One motor turns two rotors in opposite directions through a pair of these gears, so we need 600,000 a year. Both should come from one mould, the second being fitted upside down.

Each turns on a fixed 1 mm steel pin. Heights are from the middle of its larger toothed face:

- The two gears mesh with each other at 8.4 mm centres, 1 to 1.
- A 10-tooth acetal pinion, profile shift +0.45, drives the first at 5.835 mm centres and 2.8 to 1.
- Each drives an acetal output gear of 35 teeth, shift -0.45, at 6.75 mm centres. That gear's 1.6 mm face is centred at +2 mm.
- Fixed thrust faces stand at +3.3 and -1.0 mm.

All teeth are module 0.3, 20°. Speed is up to 10,700 rpm, in light grease. A blocked rotor puts 8.9 mN m on one output gear.

The centres settle the teeth: 8.4/0.3 gives 28 on the wheel, and 45 - 35 leaves 10 on the small gear, shifted by +0.45 to suit its partner. Both are one moulding, so nothing can slip between them.

It is nylon because the pinion and output gears are acetal. The two wheels do run nylon on nylon where they meet, but only lightly, and in grease.

A blocked rotor puts 8.9/5.25 = 1.7 N on a small tooth. Taken at the tip of one tooth, 0.46 mm thick at the root and 1.6 mm wide, that bends it at about 21 MPa, which nylon stands.

The bore is 1.1 mm, for free running. The 2.2 mm hub ends 0.1 mm short of each thrust face, so the teeth never rub there. A recess 0.4 mm deep in the wheel's back evens the wall and sinks the gate below the running faces.

The model, in build123d:

```python
"""Transfer gear."""

import math
from build123d import *

DRAFT = 0.6
FLOAT = 0.1  # at each thrust face, and round drawn wire or tube
MODULE, PRESSURE_ANGLE, SHIFT, BACKLASH = 0.3, 20, 0.45, 0.08  # the backlash bears 0.1 of error in the centres
ADDENDUM, SMALL_ADDENDUM, DEDENDUM = 1.1, 0.9, 1.45  # in modules: long teeth stay in mesh over the bearings' play
WHEEL_TEETH = 28
SMALL_TEETH = 10
FACE = 1.6
TRANSFER_HUB = 2.2
WEB_RECESS, GEAR_RIM = 0.4, 0.8  # the recess evens the wall, and sinks the gate under the running faces
PIN_D = 1
CASE_HALF = 3.3  # half the gear room's height


def sin(angle):
    return math.sin(math.radians(angle))


def cos(angle):
    return math.cos(math.radians(angle))


def polar(r, angle):
    return (r * cos(angle), r * sin(angle))


def lean(height):
    """What the draft takes off a wall over this height."""
    return abs(height) * sin(DRAFT) / cos(DRAFT)


UP = (Align.CENTER, Align.CENTER, Align.MIN)


def round_bar(d, z0, z1, at=(0, 0), end_d=None, mode=Mode.ADD):
    """A round from z0 to z1, d across at z0 and end_d at z1."""
    low, high = (d, end_d or d) if z0 < z1 else (end_d or d, d)
    with Locations((*at, min(z0, z1))):
        if end_d:
            Cone(low / 2, high / 2, abs(z1 - z0), align=UP, mode=mode)
        else:
            Cylinder(d / 2, abs(z1 - z0), align=UP, mode=mode)


def drafted(d, z0, z1, at=(0, 0), mode=Mode.ADD):
    """A round that is d across at z0 and widens toward z1 by the draft."""
    round_bar(d, z0, z1, at, d + 2 * lean(z1 - z0), mode)


def root_radius(teeth, shift=0):
    return MODULE * (teeth / 2 + shift - DEDENDUM)


def toothed(teeth, shift=0):
    """An involute gear's outline, with a tooth on +x; under the base circle its flanks run radially."""
    pitch_r = MODULE * teeth / 2
    base_r, root_r, tip_r = pitch_r * cos(PRESSURE_ANGLE), root_radius(teeth, shift), pitch_r + MODULE * (shift + (SMALL_ADDENDUM if shift > 0 else ADDENDUM))
    involute = lambda r: math.tan(a := math.acos(min(base_r / r, 1))) - a
    thickness = MODULE * (math.pi / 2 + 2 * shift * sin(PRESSURE_ANGLE) / cos(PRESSURE_ANGLE)) - BACKLASH / 2
    half = lambda r: math.degrees(thickness / (2 * pitch_r) + involute(pitch_r) - involute(r))
    flank = [base_r + (tip_r - base_r) * k / 4 for k in range(5)]
    with BuildSketch() as outline:
        with BuildLine():
            for k in range(teeth):
                a, step = 360 * k / teeth, 360 / teeth
                for side in (-1, 1):
                    Line(*[polar(r, a + side * half(r)) for r in (root_r, base_r)])
                    Spline([polar(r, a + side * half(r)) for r in flank])
                Line(polar(tip_r, a - half(tip_r)), polar(tip_r, a + half(tip_r)))
                Line(polar(root_r, a + half(root_r)), polar(root_r, a + step - half(root_r)))
        make_face()
    return outline.sketch


def recess_diameter(teeth, shift=0):
    return 2 * (root_radius(teeth, shift) - GEAR_RIM)


def wheel(teeth, shift=0):
    """A toothed disc about z = 0, its underside recessed inside the rim."""
    with BuildPart() as disc:
        extrude(toothed(teeth, shift), FACE / 2, both=True)
        drafted(recess_diameter(teeth, shift), WEB_RECESS - FACE / 2, -FACE / 2, mode=Mode.SUBTRACT)
    return disc.part


foot, end = -FACE / 2 - FLOAT, CASE_HALF - FLOAT
with BuildPart() as gear:
    add(wheel(WHEEL_TEETH))
    extrude(toothed(SMALL_TEETH, SHIFT), end - FLOAT, dir=(0, 0, 1))
    round_bar(TRANSFER_HUB, foot, end)
    round_bar(PIN_D + FLOAT, foot, end, mode=Mode.SUBTRACT)

result = gear.part
```
